A lamp's foot drops into a pocket and is held there by magnets. This part sits under the foot, gives the magnets something to pull and closes a chamber that holds two springs.

- Foot's end face: 41 × 14 mm, two front corners cut by 5 mm. M2.5 tapped holes 16 mm either side of the centre.
- Pocket floor: 1.7 mm below that face, 39.8 × 13.4 mm, with the same cut corners. The foot must seat on the pocket's sloping walls, never on this part.
- Under each tapped hole the floor has a 6 mm well for the screw's head, free to 2.2 mm below the floor.
- Two 10 mm magnets in the floor, 6 mm either side of the centre, pull 12 N each across a 0.2 mm gap.
- Two springs push down with 8 N each at the same places.
- The foot is lifted out and put back by hand, often.
- Dry indoor air. 50,000 a year.

The magnets need soft iron, so this is a blank of DC01 steel, pierced and cut in one stroke, tumbled and zinc plated.

At 1.5 mm thick it leaves the 0.2 mm gap above the floor, so at nominal size the foot's slopes seat first. The slopes are steep, so a slightly narrow foot sinks much further and uses up the gap; foot and pocket must be held to width. The outline is 39.5 × 12.8 mm with the two cut corners. A blank 13.1 mm wide would stay inside the pocket when centred, but with only 0.18 mm to spare at each long side, and the screw holes let it slip 0.2 mm. It could therefore catch on a sloping wall and keep the foot from seating. At 12.8 mm it has 0.34 mm to spare there, which leaves over 0.1 mm clear even when it has slipped.

Magnet and spring pull the same way: 20 N on each side, 10 mm inboard of the screw. At 12.8 mm wide, the bending stress is 20 N × 10 mm / 4.8 mm³ = 42 MPa, low for this steel.

The 2.9 mm screw holes keep about 2.2 mm of metal to the nearest edge, more than the sheet's thickness, so they pierce without tearing out.

The part in OpenSCAD (millimetres):

```openscad
/*
Keeper. z = 0 is its underside, towards the magnets; its top, at z = 1.5, lies against the foot's end face.

BASE_Z and KEEPER_Z count from the lamp's axis, 18.5 mm above that face.
*/

$fn = 96;

BASE_L = 41;
BASE_W = 14;
BASE_R = 2;
BASE_Z = -18.5;
KEEPER_T = 1.5;
KEEPER_SCREW_X = 16;
// the flanks seat without play, the ends lead in
FLANK_TAPER = 10;
END_TAPER = 25;
BASE_CUT = 5;
SEAT_PLAY = 0.2;
KEEPER_Z = BASE_Z - KEEPER_T;
SMALL_HOLE = 2.9;
KEEPER_SLIM = 0.16;  // off each long side, so that the keeper clears the pocket's flanks even when it slips on its screws
eps = 0.01;

// How far a drafted face moves over that height.
function lean(height, angle) = height * tan(angle);

// The outline of the lamp's foot at that height. Its front corners are cut, so that it seats one way round only.
function base_outline(z, play = 0, slim = 0) =
    let (
        x = BASE_L / 2 + lean(z - BASE_Z, END_TAPER) + play,
        y = BASE_W / 2 + lean(z - BASE_Z, FLANK_TAPER) - slim
    )
    [[x, y], [-x, y], [-x, BASE_CUT - y], [BASE_CUT - x, -y], [x - BASE_CUT, -y], [x, BASE_CUT - y]];

KEEPER_OUTLINE = base_outline(KEEPER_Z - 1, 2 * SEAT_PLAY, KEEPER_SLIM);

module keeper() {
    difference() {
        linear_extrude(KEEPER_T)
            offset(r = BASE_R)
                offset(delta = -BASE_R)
                    polygon(KEEPER_OUTLINE);

        for (x = [-KEEPER_SCREW_X, KEEPER_SCREW_X])
            translate([x, 0, -eps])
                cylinder(d = SMALL_HOLE, h = KEEPER_T + 2 * eps);
    }
}

keeper();
```
